- Trim plate for the inside of a door knob set. It hides a 54 mm bore in the door, and two fixing screws clamp through it.
- Sizes are in mm from the door's face, outward, on the knob's axis.
- Chassis beneath: a 62.5 cup with its flat top at 6.39. Its collar, 28.2 outside, ends at 19.7 and has two 3 mm holes at 16.8, opposite each other on the horizontal centreline.
- A bush flange, 28 across, lies on the collar up to 20.9 and must be kept in.
- The knob's neck, 25.7 across, turns in the opening from 21.4 outward.
- M4 screws stand 21.5 to each side on the horizontal centreline, with 8 mm heads. Each carries 550 N when a knob is pulled.
- Cover the bore by at least 4 mm; stay within 75 x 105 mm.
- Traditional dark bronze look; bathroom steam.
- 200,000 a year.

Steam and a deep neck call for a ductile, rust-resistant sheet, so I use 0.61 mm stainless 304, drawn in stages, pierced and finished dark. The outline is 65 x 92 mm with arched ends and covers the bore by 5.5 mm.

The neck fits the 28.2 mm collar and is dimpled into its two holes, so no fastener shows there. At 22 mm its end turns inward as a lip with a 26.3 mm opening. That leaves 0.3 mm round the knob's neck and traps the bush flange. The lip's flat lies about 0.5 mm above the flange, but the lip's inside bend, of 0.69 mm radius, comes down to 21.06 mm over the flange's square edge, so the flange has only 0.16 mm to spare.

The screws need firm ground. Two flat seats, 8.1 mm across, lie on the chassis with their upper face at 7 mm, so the heads press through the sheet onto steel. The bearing stress is 550 N over 30.6 mm², or 18 MPa. The seats' sloping walls run out into the flare of the neck, which leaves no undercut for the die.

CAD program (CadQuery, mm):

```python
"""Inner rosette."""

from math import atan2, cos, hypot, pi, radians, sin, sqrt, tan
import cadquery as cq

TRIM_T = 0.61
DRIVE_T = 1.9
PLAY = 0.3
ROSE_W, ROSE_H, ROSE_CORNER, ROSE_EDGE = 65, 92, 4, 2
ARCH_R, ARCH_BLEND, SHOULDER_Y, SHOULDER_SLOPE = 28, 16, 33, 14
STEP_Z, PANEL_Z = 7, 9
PANEL_INSET, PANEL_RUN, PANEL_BLEND, PANEL_MITRE = 3.5, 4, 1.2, 1.5
FLARE_D, FLARE_Z, FLARE_R = 42, 10.5, 15
TRUMPET_Z, TRUMPET_R, LIP_R = 22, 5, 1.3  # neck of the rosette
KNOB_Z = 44
NECK_D = 24.5
TRUMPET_BORE = NECK_D + 2 * (TRIM_T + PLAY)
BUSH_D = 24.4
COLLAR_D = BUSH_D + 2 * DRIVE_T
ROSE_STAKES = dict(seat=COLLAR_D, z=16.8, size=3, depth=0.8, count=2)
POST_X = 21.5
SCREW_HOLE, DIMPLE_D, DIMPLE_H, DIMPLE_R = 5, 8.6, 6, 0.35
POSTS = [(-POST_X, 0), (POST_X, 0)]


def stakes(seat, z, size, depth, count, wall=0):
    """Dimples evenly spaced round a seat."""
    tip = (size - depth - wall) / 2
    cone = cq.Solid.makeCone(tip, tip + depth, 2 * depth, cq.Vector(0, 0, z), cq.Vector(1, 0, 0))
    return (
        cq.Workplane("XY")
        .polarArray(seat / 2 - depth + wall, 0, 360, count)
        .eachpoint(lambda loc: cone.moved(loc))
        .combine()
    )


def rose_outline(inset, z=0):
    slope = radians(SHOULDER_SLOPE)
    x, peak = ROSE_W / 2 - inset, SHOULDER_Y + ROSE_W / 2 * tan(slope) - inset / cos(slope)
    y = peak - x * tan(slope)
    arch_y, arch, blend = ROSE_H / 2 - ARCH_R, ARCH_R - inset, ARCH_BLEND + inset

    # centre of the blend, seen from the centre of the arch
    rise = (peak - arch_y) * cos(slope) + blend
    run = sqrt((arch + blend) ** 2 - rise**2)
    cx, cy = rise * sin(slope) + run * cos(slope), rise * cos(slope) - run * sin(slope)

    # ends of the blend, on the shoulder and on the arch
    x1, y1 = cx - blend * sin(slope), arch_y + cy - blend * cos(slope)
    x2, y2 = cx * arch / (arch + blend), arch_y + cy * arch / (arch + blend)

    outline = cq.Workplane("XY", origin=(0, 0, z)).moveTo(x, -y)
    for s in (1, -1):
        outline = (
            outline.lineTo(s * x, s * y)
            .lineTo(s * x1, s * y1)
            .tangentArcPoint((s * x2, s * y2), relative=False)
            .threePointArc((0, s * (arch_y + arch)), (-s * x2, s * y2))
            .tangentArcPoint((-s * x1, s * y1), relative=False)
            .lineTo(-s * x, s * y)
        )
    return outline.close()


def trumpet(t):
    """Flare and neck, t below their face."""
    neck = COLLAR_D / 2 + TRIM_T
    slope = atan2(FLARE_Z - PANEL_Z, FLARE_D / 2 - neck)
    lean, bend = tan(slope / 2), tan((pi / 2 - slope) / 2)
    x1, z1 = FLARE_D / 2 - t * lean, PANEL_Z - t
    x2, z2 = neck - t, FLARE_Z - t * bend
    top, lip = TRUMPET_Z - t, LIP_R - t
    l1, l2 = (FLARE_R + t) * lean, (TRUMPET_R + t) * bend
    return (
        cq.Workplane("YZ")
        .lineTo(FLARE_D / 2 + 2, 0)
        .lineTo(FLARE_D / 2 + 2, z1)
        .lineTo(x1 + l1, z1)
        .tangentArcPoint((x1 - l1 * cos(slope), z1 + l1 * sin(slope)), relative=False)
        .lineTo(x2 + l2 * cos(slope), z2 - l2 * sin(slope))
        .tangentArcPoint((x2, z2 + l2), relative=False)
        .lineTo(x2, top - lip)
        .tangentArcPoint((x2 - lip, top), relative=False)
        .lineTo(0, top)
        .close()
        .revolve(360, (0, 0, 0), (0, 1, 0))
    )


def rose_form(t):
    """All that lies under the rosette's face, t below it."""
    slope = atan2(PANEL_Z - STEP_Z, PANEL_RUN)
    inset = PANEL_INSET + t * tan(slope / 2)
    foot = rose_outline(inset, STEP_Z - t).val()
    head = rose_outline(inset + PANEL_RUN, PANEL_Z - t).val()
    panel = (
        cq.Workplane(obj=cq.Solid.makeLoft([foot, head], True))
        .edges()
        .filter(lambda e: e.BoundingBox().zlen > 1)
        .edges(">X or <X")
        .fillet(PANEL_MITRE - t)
    )
    form = (
        rose_outline(t)
        .extrude(STEP_Z - t)
        .edges("|Z and (>X or <X)")
        .fillet(ROSE_CORNER - t)
        .union(panel)
    )
    step = form.faces("|Z").faces(">Z[-2]").val()
    form = form.newObject(step.outerWire().Edges()).fillet(ROSE_EDGE - t)
    step = form.faces("|Z").faces(">Z[-2]").val()
    form = form.newObject(step.innerWires()[0].Edges()).fillet(PANEL_BLEND + t)
    form = form.faces(">Z").edges().fillet(PANEL_BLEND - t)
    form = form.union(trumpet(t))

    # flat seats for the screws, which lie on the chassis and run out into the flare
    seat_z, seat_r = STEP_Z - t, DIMPLE_D / 2 + t * tan(radians(35))
    dimples = (
        cq.Workplane("XY", origin=(0, 0, seat_z))
        .pushPoints(POSTS)
        .circle(seat_r)
        .extrude(DIMPLE_H, taper=-20)
    )

    def on_rim(edge):
        p = edge.positionAt(0.5)
        wall_r = seat_r + (p.z - seat_z) * tan(radians(20))
        on_wall = abs(hypot(abs(p.x) - POST_X, p.y) - wall_r) < 0.01
        return on_wall and p.z > seat_z + 0.1 and edge.BoundingBox().ylen > 0.01

    form = form.cut(dimples).edges().filter(on_rim).fillet(DIMPLE_R + TRIM_T - t)
    return form.faces("|Z").sort(lambda f: f.Area())[:2].edges().fillet(DIMPLE_R + t)


def rosette():
    bore = cq.Workplane("XY").circle(TRUMPET_BORE / 2).extrude(TRUMPET_Z)
    holes = cq.Workplane("XY").pushPoints(POSTS).circle(SCREW_HOLE / 2).extrude(PANEL_Z)
    return rose_form(0).cut(rose_form(TRIM_T)).cut(bore).cut(holes)


shell = rosette()
sizes = ROSE_STAKES

rod = cq.Workplane("XY").circle((sizes["seat"] + TRIM_T) / 2).extrude(KNOB_Z)
neck = shell.union(stakes(**sizes).intersect(rod)).cut(stakes(**sizes, wall=0.75 * TRIM_T))

result = neck
```
